An air hose, 24 mm across, runs up the outside of our robot arm and has to be guided past the shoulder joint. The joint's housing there is a painted aluminium barrel with a radius of 112, and the hose crosses it at right angles to its axis.

Measure along the barrel from the hose's centre line. Toward the open end the wall is at least 18 thick for 80 mm. Toward the cap it thins to 6 after 27 mm. Drill only blind holes, since the motor is behind them.

The hose must be free to slide and twist as the joint turns, without rubbing on the paint. Someone will tug at it, so allow 50 N away from the barrel. We build 300 arms a year, one holder each.

A closed ring can't lose the hose, and a foot hollowed to the barrel's 112 radius sits without rocking. That shape would need a mould with a core for only 300 a year, so it's sintered in PA12, which also slides well on the hose.

The ring's bore is 25, so the hose has 0.5 all round. Its centre is 24 off the barrel, which keeps the hose 12 clear of the paint.

The bore's two ends are rounded to a 2 mm radius. In a plain bore 20 long, with 1 mm of play, the hose leans only about 3° before it bears on the ends, and square edges there would wear it as it slides.

Both screws sit on one side, 22 and 36 from the hose's line, toward the open end where the wall is thick. At 22 the first M5 head just passes the 35 mm ring, so it can be put in from straight above.

The foot is 5 thick and 20 wide. A 50 N tug bends it at the first hole with 50 × 22 = 1,100 N mm, or 18 MPa, well under what PA12 bears.

The part in build123d (millimetres):

```python
"""Hose holder. A ring on a foot that is hollowed to the barrel of J2, the brief's shoulder joint. SHOULDER is the size of the joint before it."""

from types import SimpleNamespace as Sizes
from build123d import *

DOWN = (Align.CENTER, Align.CENTER, Align.MAX)
CUT = Mode.SUBTRACT
CLEAR = {3: 3.4, 4: 4.5, 5: 5.5, 6: 6.6, 8: 9, 10: 11, 12: 13.5, 16: 17.5}  # clearance holes, ISO 273
HEAD = {3: 5.5, 4: 7, 5: 8.5, 6: 10, 8: 13, 10: 16, 12: 18, 16: 24}  # socket cap screws, ISO 4762
RIM_GAP, RIM_T = 1, 4  # an output flange's rim, beside the housing's mouth
PILOT = 2.5  # depth of pilots and spigots inside a joint
SEAL_W = 6
PLATE_T = 9  # brake plate
BOARD_LIFT = 10
BIG = Sizes(name="Large", bearing=(40, 52, 7), shoulder=43, shaft_bore=34, flats=38, ring_seat=37, brake_d=100, brake_h=22, brake_pcd=89, brake_m=4, disc_d=76, brake_nm=10,
            ring_d=52, tube_d=32, tube_bore=24, tube_bearing=(30, 42, 7), tube_seat=28, post_pcd=118, post_m=4, post_l=30, carrier_t=8.5, board_d=132, board_hole=26,
            power_d=4.5, power_pitch=7.2, bus_d=3.5, phase_d=2.8, phase_pitch=10, drop=40)
# The large size with a wider brake
J2_REAR = Sizes(name="Large", bearing=(40, 52, 7), shoulder=43, shaft_bore=34, flats=38, ring_seat=37, brake_d=108, brake_h=22, brake_pcd=97, brake_m=4, disc_d=86, brake_nm=14,
                ring_d=52, tube_d=32, tube_bore=24, tube_bearing=(30, 42, 7), tube_seat=28, post_pcd=118, post_m=4, post_l=30, carrier_t=8.5, board_d=132, board_hole=26,
                power_d=4.5, power_pitch=7.2, bus_d=3.5, phase_d=2.8, phase_pitch=10, drop=43)


def drive_sizes(gear_nm=None, winding="", **given):
    """A joint size, with the places along its axis that follow from its parts."""
    s = Sizes(winding=winding, **given)
    s.gear_rated, s.gear_peak = gear_nm or (s.rated, s.peak)  # the reducer's own figures, where the motor sets the joint's
    s.r = s.d / 2
    s.skirt = s.out_z + SEAL_W  # the housing reaches this far over the reducer
    s.seal_bore, s.skirt_bore, s.flange_d, s.hub_d = s.d - 6, s.d - 8, s.d - 9, s.d - 20
    s.rim_z = -s.skirt - RIM_GAP - RIM_T  # where the next link seats
    s.rotor_z = s.depth + 5.5
    s.stack_z = s.rotor_z + 2
    s.stack_end = s.stack_z + s.stack
    s.hub_end = s.stack_end + 2
    s.input_end = s.depth + 1.5 + s.sink
    s.coil_bore = s.motor_d - 2 * s.motor_rim + 1
    s.bearing_z = s.stack_end + s.coil + 1.5
    s.plate_z = s.bearing_z + PILOT
    s.brake_z = s.bearing_z + PLATE_T
    s.motor_ring_z = s.brake_z + s.rear.brake_h + 1
    s.carrier_z = s.brake_z + s.rear.post_l
    s.carrier_top = s.carrier_z + s.rear.carrier_t
    s.out_ring_z = s.carrier_top + 0.5
    s.board_z = s.carrier_top + BOARD_LIFT
    s.plate_d = s.plate_pcd + HEAD[s.plate_m] + 2
    return s


SHOULDER = drive_sizes(name="Shoulder", d=192, bulge=22, cap_h=81, cap_round=22, wall=6, ledge=13, cap_m=4, core_r=87, rear=BIG,
                       size=50, ratio=160, rated=610, peak=1400, speed=120, body=156, depth=42, flange_t=14, pcd=170, n=16, m=6, out_z=24, out_d=132, out_pcd=104, out_n=12, out_m=8,
                       input_d=78, input_bore=52, input_pcd=65, input_m=5, sink=28, motor_d=140, stack=32, coil=6.5, gap_d=106, rotor_bore=88, motor_rim=3, slots=24, poles=28, motor_nm=10,
                       plate_pcd=147, plate_m=5, spigot=164, spigot_bore=142, ring_n=16, ring_m=6,
                       winding=", peak 13 N m at 40 A, 0.35 mH a phase", grams=(6300, 2100, 800, 1050, 560, 600))
J2_DRIVE = drive_sizes(name="J2", d=224, bulge=6, cap_h=81, cap_round=30, wall=6, ledge=13, cap_m=4, core_r=103, rear=J2_REAR,
                       size=65, ratio=120, rated=1150, peak=1600, speed=120, body=188, depth=59, flange_t=14, pcd=202, n=24, m=6, out_z=24, out_d=164, out_pcd=114, out_n=16, out_m=8,
                       input_d=102, input_bore=68, input_pcd=88, input_m=5, sink=28, motor_d=170, stack=32, coil=6.5, gap_d=132, rotor_bore=112, motor_rim=3, slots=24, poles=28, motor_nm=14,
                       plate_pcd=177, plate_m=5, spigot=SHOULDER.spigot, spigot_bore=SHOULDER.spigot_bore, ring_n=SHOULDER.ring_n, ring_m=SHOULDER.ring_m,
                       gear_nm=(1230, 3200), winding=", peak 20 N m at 40 A, 0.55 mH a phase", grams=(12200, 2900, 1300, 1440, 800, 850))
HOSE_D = 24
HOLDER = Sizes(wide=20, wall=5, lift=24, ear=(22, 36), m=5, z=10, bore_round=2)  # on J2's housing


def level(z):
    """The plane at height z, seen from above."""
    return Plane.XY.offset(z)


def holes(plane, points, d, depth):
    """Drills into the part at hand, down from the plane."""
    with Locations(*[plane.location * Pos(*p) for p in points]):
        Cylinder(d / 2, depth, align=DOWN, mode=CUT)


def holder_points():
    return [(x, 0) for x in HOLDER.ear]


outer = HOSE_D / 2 + 0.5 + HOLDER.wall
with BuildPart() as holder:
    with BuildSketch(Plane.XZ):
        with Locations((0, HOLDER.lift)):
            Circle(outer)
        Polygon((-12, -2), (HOLDER.ear[1] + 7, -2), (HOLDER.ear[1] + 7, HOLDER.wall), (12, HOLDER.wall), (12, HOLDER.lift), (-12, HOLDER.lift), align=None)
        with Locations((0, HOLDER.lift)):
            Circle(HOSE_D / 2 + 0.5, mode=CUT)
    extrude(amount=HOLDER.wide / 2, both=True)
    fillet(holder.edges().filter_by(GeomType.CIRCLE).group_by(SortBy.RADIUS)[0], HOLDER.bore_round)  # the bore's ends, where the hose bears as it leans
    with Locations((0, 0, -J2_DRIVE.r)):
        Cylinder(J2_DRIVE.r, 120, rotation=(0, 90, 0), mode=CUT)
    holes(level(HOLDER.wall), holder_points(), CLEAR[HOLDER.m], 10)

result = holder.part
```
